- One of the two side members of a fixed ladder at the rear of a towed harvester.
- Datum: the middle of its foot, on the level top of a lamp bracket of 3 mm sheet that is 70 mm deep.
- A 40 mm square stay from the frame meets the inner stile 444 mm behind and 1,275 mm above the datum.
- Five rungs of 30 mm square tube are welded between the stiles, the first 90 mm up the slope and the others 295 mm apart.
- A crop bin overhead leaves 1,405 mm of height.
- Load: 1,500 N on any rung. Assume that one stile may have to take it all.
- Mud, juice and rain.
- Yearly need: 300.

Foot and stay fix the slope at 70.8° from the ground. The stile is 45 × 25 × 2.5 box in S235, with its 45 mm side in the direction in which a climber bends it.

Only 1,500 × cos 70.8° = 494 N acts across the stile. At the middle of the 1,350 mm between foot and stay that makes 167 N m, or 50 MPa, even if the inner stile carries everything. The outer stile has no stay of its own. If it had to carry everything from the top rung, 1,270 mm up, without help from the inner one, its foot would see 627 N m, or 187 MPa: still below the 235 MPa at which S235 yields. But the foot would then pull on the bracket with 627 N m / 48 mm = 13 kN, and its 3 mm sheet would fold first. So the outer stile can't stand alone: it needs the top rung, which leads the 494 N over 260 mm to the inner stile, just below the stay. That makes 128 N m, or 72 MPa in a rung with 2.5 mm walls. Held there, the outer stile bends no more than the inner one.

The lower end is sawn at 19.2° so that it stands flat on the bracket; its footprint of 48 mm fits the 70 mm top. The upper end is cut square. Left open, it would let rain and juice run in, and the welded foot would keep them there to rust the stile from inside. So a 3 mm steel cap of 42 × 22 mm is welded all round on the upper end; the 1.5 mm of tube wall that it leaves bare takes the weld. The tube is 1,403 mm long. With its cap the stile rises about 1,335 mm and passes 70 mm under the bin. There are no holes: rungs, stay and bracket are welded on before powder coating.

The part in build123d (millimetres):

```python
"""Ladder stile. The origin is the middle of its foot; z runs up the slope, and x square to it, forward and up."""

import math
from build123d import *

def sin(a):
    return math.sin(math.radians(a))


def cos(a):
    return math.cos(math.radians(a))


def bearing_of(p, q):
    return math.degrees(math.atan2(q[1] - p[1], q[0] - p[0]))


LAMP_Y = 1130
LAMP_Z = 800
LAMP_BOX = (360, 170, 70)
LADDER = ((LAMP_Y - 32, LAMP_Z + LAMP_BOX[1] / 2), (1560, 2210))


def rod(d, start, way, length):
    return Solid.make_cylinder(d / 2, length, Plane(origin=start, z_dir=way))


def span(p, q, start=None, end=None):
    """Length and mitres of a member from p to q, whose ends lie on faces that run at these angles."""
    angle = bearing_of(p, q)
    return (math.dist(p, q), *(0 if a is None else (angle - a) % 180 - 90 for a in (start, end)))


def member(w, h, wall, length, start=0, end=0, holes=()):
    """A sawn box section along z. Each of holes, (face, z, aside, d), pierces one wall."""
    with BuildPart() as part:
        with BuildSketch(Plane.XY.offset(-w)):
            RectangleRounded(w, h, 2 * wall)
            RectangleRounded(w - 2 * wall, h - 2 * wall, wall, mode=Mode.SUBTRACT)
        extrude(amount=length + 2 * w)
        split(bisect_by=Plane(origin=(0, 0, 0), z_dir=(-sin(start), 0, cos(start))), keep=Keep.TOP)
        split(bisect_by=Plane(origin=(0, 0, length), z_dir=(-sin(end), 0, cos(end))), keep=Keep.BOTTOM)
        for (dx, dy), z, aside, d in holes:
            add(rod(d, (aside * abs(dy), aside * abs(dx), z), (dx, dy, 0), w + h), mode=Mode.SUBTRACT)
    made = part.part
    made.stock = {"section": {"type": "box", "w": w, "h": h, "wall": wall, "r": 2 * wall}, "from": 0, "to": length, "start": {"mitre": start},
                  "end": {"mitre": end}}
    return made


stile = member(45, 25, 2.5, *span(*LADDER, 0))
with BuildPart() as part:
    add(stile)
    with BuildSketch(Plane.XY.offset(math.dist(*LADDER))):
        RectangleRounded(42, 22, 3.5)
    extrude(amount=3)  # the cap, welded all round, keeps rain and juice out
result = part.part
```
